Two short cross shafts in a robot's wrist each carry a mitre gear inside a greased room and a belt pulley outside it. Each shaft needs a bearing housing that can be assembled on the bench and pushed in complete.

Datum: the housing's inner end; distances run outward along the shaft.

- Wrist casting: bore 48 mm, outer face at 27 mm, four M4 threads on 57 mm.
- Bearings: two 10 × 22 × 6, with inner faces at 0 and 25 mm. A collar on the shaft, 12 mm across, spaces their inner rings.
- Seal: 12 × 19 × 5, running on the collar, to keep grease from the belt.
- Pulley: hub face at 31.5 mm, 42 mm across. The belt runs from 37.5 mm and passes over the screws.
- Belt force 94 N at peak, speed up to 2,400 rpm.

600 housings are needed each year.

Both bearing seats and the outside must be concentric, or gear mesh and belt suffer. A part turned from C45 gives that. Steel also keeps its grip on the bearings as the wrist warms.

The body is 47.92 mm over a 17 mm length, a slip fit in the 48 mm bore, with a narrower 35 mm nose ahead of it. A 66 mm flange, 4 mm thick, stops against the casting and has four 4.5 mm holes. M4 cap heads then end at 35 mm, 2.5 mm below the belt.

Each end has a bearing seat of 21.985 mm, a light press. The outer seat is 6.1 mm deep for a 6 mm bearing. The shaft's collar therefore sets the spacing, and the two outer rings aren't forced against both shoulders.

Behind the inner bearing a 19 mm bore takes the seal, so the outer bearing stays out of the grease. The 17 mm bore between clears the collar.

The model, in build123d:

```python
"""Cartridge."""

import math
from collections import namedtuple
from build123d import *

Holes = namedtuple("Holes", "face at d depth tap sink pitch", defaults=(0, None, None))
Turned = namedtuple("Turned", "outside inside edge lead", defaults=((), 0.5, 0))


def up(z, x=0, y=0):
    return Plane((x, y, z), (1, 0, 0), (0, 0, 1))


def polar(d, angles):
    return tuple((d / 2 * math.cos(math.radians(a)), d / 2 * math.sin(math.radians(a))) for a in angles)


def circle(d, count, start=0):
    return polar(d, [start + 360 * k / count for k in range(count)])


PRESS = 0.015
SLIP = 0.08
PITCH = {3: 0.5, 4: 0.7, 5: 0.8, 6: 1, 8: 1.25, 10: 1.5, 12: 1.75, 16: 2}
CARTRIDGE = Turned(((35, 10), (48 - SLIP, 27), (66, 31)), ((22 - PRESS, 6), (19, 12), (17, 24.9), (22 - PRESS, 31)), 0.3)
CARTRIDGE_HOLES = Holes(up(31), circle(57, 4), 4.5, 4)


def spin(points, face=Plane.XY, mode=Mode.ADD):
    """Revolves a half section (radius, height, and a corner radius if it has one) about the face's z axis."""
    with BuildSketch(Plane(face.origin, face.x_dir, -face.y_dir)) as section:
        Polygon(*[p[:2] for p in points], align=None)
        for p in points:
            if len(p) > 2:
                fillet(section.vertices().sort_by_distance((p[0], p[1], 0))[0], p[2])
    revolve(section.sketch, Axis(face.origin, face.z_dir), mode=mode)


def contour(steps, edge, side):
    """Corners (radius, z) of a stepped outside (side 1) or bore (side -1), every standing edge chamfered."""
    points, z0 = [], 0
    for k, (d, z1) in enumerate(steps):
        r = d / 2
        first = k == 0 or side * (d - steps[k - 1][0]) > 2 * edge
        last = k == len(steps) - 1 or side * (d - steps[k + 1][0]) > 2 * edge
        points += [(r - side * edge, z0), (r, z0 + edge)] if first else [(r, z0)]
        points += [(r, z1 - edge), (r - side * edge, z1)] if last else [(r, z1)]
        z0 = z1
    return points


def outer_contour(shape):
    points = contour(shape.outside, shape.edge, 1)
    r = points[1][0]
    return [(r - 0.4 * shape.lead, 0), (r, shape.lead), *points[2:]] if shape.lead else points


def cut_groove(groove):
    (d, z0, z1), (floor, z2, z3) = groove
    beyond = d / 2 + math.copysign(0.2, d - floor)
    spin([(beyond, z0), (d / 2, z0), (floor / 2, z2), (floor / 2, z3), (d / 2, z1), (beyond, z1)], mode=Mode.SUBTRACT)


def turn(shape):
    inside = contour(shape.inside, shape.edge, -1) or [(0, 0), (0, shape.outside[-1][1])]
    spin(outer_contour(shape) + inside[::-1])


def drill(*patterns):
    """Clearance holes, counterbores, and threads at their major diameter over the tap drill."""
    cutters = []
    for h in patterns:
        steps = [h.sink] * bool(h.sink) + [(h.d, h.tap or h.depth)]
        if 0 < h.tap < h.depth:
            steps.append((h.d - (h.pitch or PITCH[h.d]), h.depth))
        tops = [0] + [depth for _, depth in steps]
        with BuildPart() as hole:
            spin([(0, 0), *[p for (d, depth), top in zip(steps, tops) for p in ((d / 2, -top), (d / 2, -depth))], (0, -h.depth)])
        cutters += [h.face.location * Pos(*at) * hole.part for at in h.at]
    add(cutters, mode=Mode.SUBTRACT)


def turned(shape, *patterns, groove=None):
    with BuildPart() as piece:
        turn(shape)
        if groove:
            cut_groove(groove)
        if patterns:
            drill(*patterns)
    return piece.part


result = turned(CARTRIDGE, CARTRIDGE_HOLES)
```
